1,000 a year: the cap that closes a robot's base drive, holds its output bearing and guides the cables past the joint.

z = 0 is the housing's front face, 68 mm across, with six M3 threads on a 59 mm circle from 30°. The ring gear, 52 mm across, stands up to z = 7.5. On it lies a crossed roller bearing, 40 × 51 × 5 mm, whose outer ring must be clamped through a shim of about 0.15 mm. At 300° an encoder's read head, 6 mm wide, sticks out of the ring gear to radius 27, from z = 4.5 to 7.3, and its lead runs down into the housing. The turning link enters as a 44 mm round, wiped by a felt ring 47 mm across and 1 mm thick at z = 12.8.

From z = 15 the link has a tooth, 23° wide, out to radius 30.1. It must be stopped at 156.5° either way from its middle position, which is at 180°, against 27 N m. From z = 18.8 to 23.8, under the link, 4.6 mm ribbons roll in a loop round a 46 mm hub and need an outer wall that stands still. They come up from the housing at 180°, in a soft sleeve of 5 × 15 mm, curved at radius 29.5, that ends at z = 14.5. The arm tips the bearing with up to 35 N m.

Gear and bearing must share one axis, so I turn this from 6061 with both seats in one chucking: 52 mm over the ring gear, 51 mm for the bearing. A lip above presses on the outer ring through the shim and has a groove for the felt. Between the screws the wall is pocketed from below, up to z = 7.8 and out to radius 32.4, which clears the read head and the cables.

Six M3 screws hold the cap. A 35 N m tilt adds at most 2 × 35 / (6 × 0.0295) = 395 N to one of them.

The hard stop is turned as a ring 3.5 mm high, then milled away except for a 24° sector. The link's tooth meets it over about 5.8 × 3 mm at a radius of 27 mm. At 27 N m that is 1 kN, or 57 MPa. It has no buffer, so it is not for blows at full speed.

Outside the tooth's track a rim 1.4 mm thick rises to z = 23.3, 0.5 mm short of the link. It is the ribbons' still wall. They arrive through a curved slot, 5 mm wide, opposite the stop.

The part in OpenSCAD (millimetres):

```openscad
// Base gear cap.

$fn = 192;
eps = 0.01;

lead = 0.3;
clearance = 3.4;
counterbore = 6;

d = 68;  // outside of housing and gear cap
ring_d = 52;  // seat of the ring gear
bearing = [40, 51];  // crossed roller: bore, outside
screw = 3;
screw_r = 29.5;
stop_h = 3.5;  // height of the hard stop on the gear cap

cap_h = 14.5;
lip_t = 2;
roller_w = 5;
running_gap = 0.5;
out_z = cap_h - lip_t;  // the output bearing's face
roller_z = out_z - roller_w;
cap_step = roller_z + lead;
shim_t = 0.15;
// seal of the output bearing
felt_w = 1.5;
felt_t = 1;
felt_z = out_z + 0.3;
lip_gap = 0.2;
skin = 1.6;
scallop_r = 3.5;
way_w = 5;
way_arc = 10;
six = [30:60:330];
stop_angle = 12;
stop_corner = 2.2;
loop_room = 5;
loop_floor_t = 0.5;

r = d / 2;
motor_d = ring_d - 2;
land = screw + 3.5;
pad_r = (bearing[0] + 4) / 2;
roller_r = bearing[1] / 2;
ring_r = ring_d / 2;
stop_r = pad_r + stop_corner + 0.1;
rim_r = screw_r + counterbore / 2 + 0.1;  // wall of the harness loop's room
top = cap_h + stop_h;
loop_z = top + lead + loop_floor_t;
rim_z = loop_z + loop_room - running_gap;
seat_z = cap_h - screw - 0.7;  // under the screw heads

function polar(radius, angle) = radius * [cos(angle), sin(angle)];

function toward(p, q, length) =
    let (a = [p[0], p[1]], b = [q[0], q[1]])
    a + (b - a) * length / norm(b - a);

// A profile whose corners (radius, z, chamfer) are broken.
function eased(profile) =
    let (n = len(profile))
    [for (i = [0:n - 1])
        let (p = profile[i])
        each len(p) < 3 ? [p] : [
            toward(p, profile[(i + n - 1) % n], p[2]),
            toward(p, profile[(i + 1) % n], p[2])
        ]];

// The wall is pocketed between its screw lands; the pockets are the ways for the leads.
module scallops() {
    difference() {
        offset(r = scallop_r) offset(delta = -scallop_r)
            difference() {
                circle(r - skin);
                for (a = [30, 90, 150])
                    rotate(a) square([2 * d, land], center = true);
            }
        circle(motor_d / 2 - 1);
    }
}

module cable_slot(angle) {
    middle = r - skin - way_w / 2 - 0.4;
    polygon(concat(
        [for (a = [-way_arc:way_arc]) polar(middle + way_w / 2, angle + a)],
        [for (a = [-way_arc:way_arc]) polar(middle - way_w / 2, angle - a)]
    ));
    for (a = [-way_arc, way_arc])
        rotate(angle + a) translate([middle, 0]) circle(way_w / 2);
}

// The driven link's tooth runs here.
module track() {
    offset(r = stop_corner) offset(delta = -stop_corner)
        difference() {
            circle(rim_r);
            polygon([[0, 0], polar(80, -stop_angle), polar(80, stop_angle)]);
        }
}

// The hard stop is turned as a ring, and all but a sector milled away. The lip holds the shim and the felt seal.
// A rim stands round the harness loop, so that the loop's fixed run lies on a wall that stands still.
module gear_cap_blank() {
    rotate_extrude()
        polygon(eased([
            [ring_r, 0, lead],
            [r, 0, lead],
            [r, rim_z, lead],
            [rim_r, rim_z, lead],
            [rim_r, top],
            [stop_r, top],
            [stop_r, cap_h],
            [pad_r + lip_gap, cap_h, 0.2],
            [pad_r + lip_gap, felt_z + felt_t],
            [pad_r + felt_w, felt_z + felt_t],
            [pad_r + felt_w, out_z + shim_t],
            [roller_r, out_z + shim_t],
            [roller_r, cap_step, lead],
            [ring_r, cap_step]
        ]));
}

module gear_cap_holes() {
    for (a = six)
        rotate(a) translate([screw_r, 0, 0]) {
            translate([0, 0, seat_z])
                cylinder(d = counterbore, h = top + lead - seat_z);
            translate([0, 0, -eps])
                cylinder(d = clearance, h = seat_z + lead + eps);
        }
}

difference() {
    gear_cap_blank();
    translate([0, 0, cap_step]) mirror([0, 0, 1])
        linear_extrude(cap_step + eps) scallops();
    translate([0, 0, cap_h])
        linear_extrude(stop_h + eps) track();
    translate([0, 0, roller_z])
        linear_extrude(cap_h - roller_z + eps) cable_slot(180);
    gear_cap_holes();
}
```
